We need the lower hub piece of a two-blade folding rotor. Datum is the flat top of the motor's bell, on its axis. The bell has four M4 threads on a 24 mm square, and a 16 mm shaft collar stands up 5.5 mm in the middle.

Each blade turns on a shoulder bolt 45 mm from the axis: 10 mm shank, M6 thread, a cone between them. The blade's lower washer, 26 mm across, must lie 9.5 mm above datum. A tie plate joins the bolts above the blades, its underside at 18.5 mm, and takes half of their pull.

At 2,950 rpm each blade pulls outward with 2.9 kN; the rotor lifts 250 N in a gust. Each blade must stop at about 100° either way, before it can swing round into the other's root. 120,000 a year, outdoors.

Half of each blade's pull, 1.45 kN, enters here about 6 mm above the middle of the plate, so it bends the plate as well as stretching it. At the waist, 26 × 5.5 mm, the two add up to about 80 MPa. A380 yields at about 160, so a die casting will do, and it brings the posts and stops with it.

Two 23 mm posts raise the washers to 9.5 mm. A ring groove cores each post, so the metal round the thread doesn't end up as a thick lump. The bolt's seat is 10 mm wide and 1 mm deep, and the cone beds on its floor. Below it the M6 thread runs right through.

A lug 25 mm from the axis on each side stops the blade's root at about 100°. It doesn't keep two blades apart that are folded to the same side: with both at their stops, at 100.8°, they would cross about 240 mm out. Fold them to 90°, where they lie side by side. It ends 0.5 mm under the tie plate. The 16 mm centre hole is drilled after casting and centres the hub on the shaft; the four screw holes have play, so they don't fight it.

CAD program (CadQuery, mm):

```python
"""Blade clamp. The flat top of the bell, the datum, lies at z = 70."""

import math
import cadquery as cq

DRAFT = 1.5  # castings and mouldings
CLEAR = {3: 3.4, 4: 4.5, 5: 5.5, 6: 6.6, 8: 9}
BELL_TOP = 70
BLADE_PIVOT = 45
BLADE_ROOT_T = 8
BLADE_BOLT = 10
WASHER_T = 0.5
CLAMP_TOP = 79.5
BRIDGE_Z = CLAMP_TOP + 2 * WASHER_T + BLADE_ROOT_T
SIDES = (1, -1)


def tan(degrees):
    return math.tan(math.radians(degrees))


def level(z):
    return cq.Workplane("XY", origin=(0, 0, z))


def turned(*section):
    """The section (radius, z), revolved about each blade pivot."""
    tool = cq.Workplane("XZ").polyline(section).close().revolve(360, (0, 0, 0), (0, 1, 0))
    left, right = [tool.translate((side * BLADE_PIVOT, 0, 0)) for side in SIDES]
    return left.add(right).combine()


BOLT_SEAT = 1  # the cone under the blade bolt's shoulder beds on the whole floor of this seat; a disc spring presses the blade with 215 N
HUB_Z = BELL_TOP + 5.5
PIVOTS = [(side * BLADE_PIVOT, 0) for side in SIDES]

# corners (x, y, radius)
half = [
    (BLADE_PIVOT + 14, 4, 3),
    (BLADE_PIVOT + 8, 13, 8),
    (26, 13, 6),
    (15, 21, 8),
    (-15, 21, 8),
    (-26, 13, 6),
    (-BLADE_PIVOT - 8, 13, 8),
    (-BLADE_PIVOT - 14, 4, 3),
]
corners = half + [(-x, -y, r) for x, y, r in half]
outline = cq.Sketch().polygon([(x, y) for x, y, r in corners + corners[:1]])
for x, y, r in corners:
    outline = outline.reset().vertices(cq.selectors.NearestToPointSelector((x, y, 0))).fillet(r)
outline.reset()

clamp = level(BELL_TOP).placeSketch(outline).extrude(HUB_Z - BELL_TOP, taper=DRAFT)

posts = level(HUB_Z - 1).pushPoints(PIVOTS).circle(23 / 2).extrude(CLAMP_TOP - HUB_Z + 1, taper=DRAFT)
clamp = clamp.union(posts)

narrowing = (CLAMP_TOP - HUB_Z) * tan(DRAFT)
grooves = turned(
    (15 / 2, CLAMP_TOP),
    (19.4 / 2, CLAMP_TOP),
    (19.4 / 2 - narrowing, HUB_Z),
    (15 / 2 + narrowing, HUB_Z),
)
clamp = clamp.cut(grooves)

# stops for the blades
tiles = cq.Sketch().push([(side * 25.2, 0) for side in SIDES]).rect(5, 16).reset().vertices().fillet(1.5).reset()
stops = level(HUB_Z - 1).placeSketch(tiles).extrude(BRIDGE_Z - 0.5 - (HUB_Z - 1), taper=DRAFT)
clamp = clamp.union(stops)

hub_screws = level(BELL_TOP).rarray(24, 24, 2, 2).circle((CLEAR[4] + 0.3) / 2).extrude(HUB_Z + 1 - BELL_TOP, taper=DRAFT)
clamp = clamp.cut(hub_screws)

seats = turned(
    (0, CLAMP_TOP),
    (BLADE_BOLT / 2, CLAMP_TOP),
    (BLADE_BOLT / 2, CLAMP_TOP - BOLT_SEAT),
    (0, CLAMP_TOP - BOLT_SEAT - BLADE_BOLT / 2 / tan(59)),
)
clamp = clamp.cut(seats)

clamp = clamp.copyWorkplane(level(CLAMP_TOP)).pushPoints(PIVOTS).hole(6)  # M6 threads
clamp = clamp.copyWorkplane(level(CLAMP_TOP)).pushPoints([(0, 0)]).hole(16)

result = clamp
```
